Each of the five finger cords in a hand prosthesis ends on a sliding piece at the back of the forearm cuff, so that its length can be set with a screw. Take the floor of the lower guide as datum. Two guides, 4.4 mm wide and 5.4 mm deep, hold the piece: one from the floor to about 3 mm, the other from 35 to 45 mm. These are heights at mid-depth, for the guides' ends slope: at the piece's front face, toward the hand, the lower guide reaches 4.3 mm and the upper one begins at 34.1 mm. The lower one is open at the back. A 2.2 mm tapping screw comes up through the floor and stands 15 mm above it. The 0.9 mm cord is tied about 41 mm up when slack, and the screw must draw it down by 7 mm. The cord pulls with up to 50 N, leaning 30 degrees toward the hand. Yearly need: 200.

A bar of 4 × 5 mm leaves 0.2 mm a side in the guides, so it slides but cannot turn with the screw. It is 36 mm long and starts 7 mm above the floor. At the front its foot enters the lower guide after 2.7 mm of travel, led in by a 0.4 mm chamfer, and its body leaves the upper one only after 4.4 mm, so one of them always keeps it from turning.

The screw forms its thread in a 1.7 mm hole, 16 mm deep. It holds 8 mm of thread at the start and 15 mm fully drawn, with 1 mm to spare.

The top 4.5 mm is thinned to a 2 mm tab with a 2 mm eye. That leaves 1.2 mm on each side for the cord inside the guide. Beside the eye the tab carries 50 / (2 × 3) = 8 MPa, low for PA12. The bar is sintered lying down, so the cord pulls along the layers and not across them.

The model, in CadQuery:

```python
"""Tensioner bar. z = 0 is its foot, which starts 7 mm above the floor of the lower guide.

SCREW_SEAT and POCKET_Z are the heights of the screw head's seat and of that floor above the cuff's lower end."""

import cadquery as cq

BAR_W = 4
BAR_DEEP = 5
BAR_L = 36
BAR_TAB = 4.5
BAR_EYE_D = 2
SCREW_SEAT = 39
POCKET_Z = 43
SMALL_SCREW_PILOT = 1.7
TENSION_SCREW_L = 19


bar = (
    cq.Workplane("XY")
    .box(BAR_W, BAR_DEEP, BAR_L, centered=(True, True, False))
    .faces("<Z")
    .edges()
    .chamfer(0.4)
)

# the top is a flat tab with an eye for the cord
cheeks = (
    cq.Workplane("XY", origin=(0, 0, BAR_L))
    .pushPoints([(BAR_W / 2, 0), (-BAR_W / 2, 0)])
    .box(2, BAR_DEEP, 2 * BAR_TAB)
)
eye = (
    cq.Workplane("YZ", origin=(0, 0, BAR_L - BAR_TAB / 2))
    .circle(BAR_EYE_D / 2)
    .extrude(BAR_W / 2, both=True)
)
pilot = (
    cq.Workplane("XY")
    .circle(SMALL_SCREW_PILOT / 2)
    .extrude(TENSION_SCREW_L + SCREW_SEAT - POCKET_Z + 1)
)

result = bar.cut(cheeks).cut(eye).cut(pilot)
```
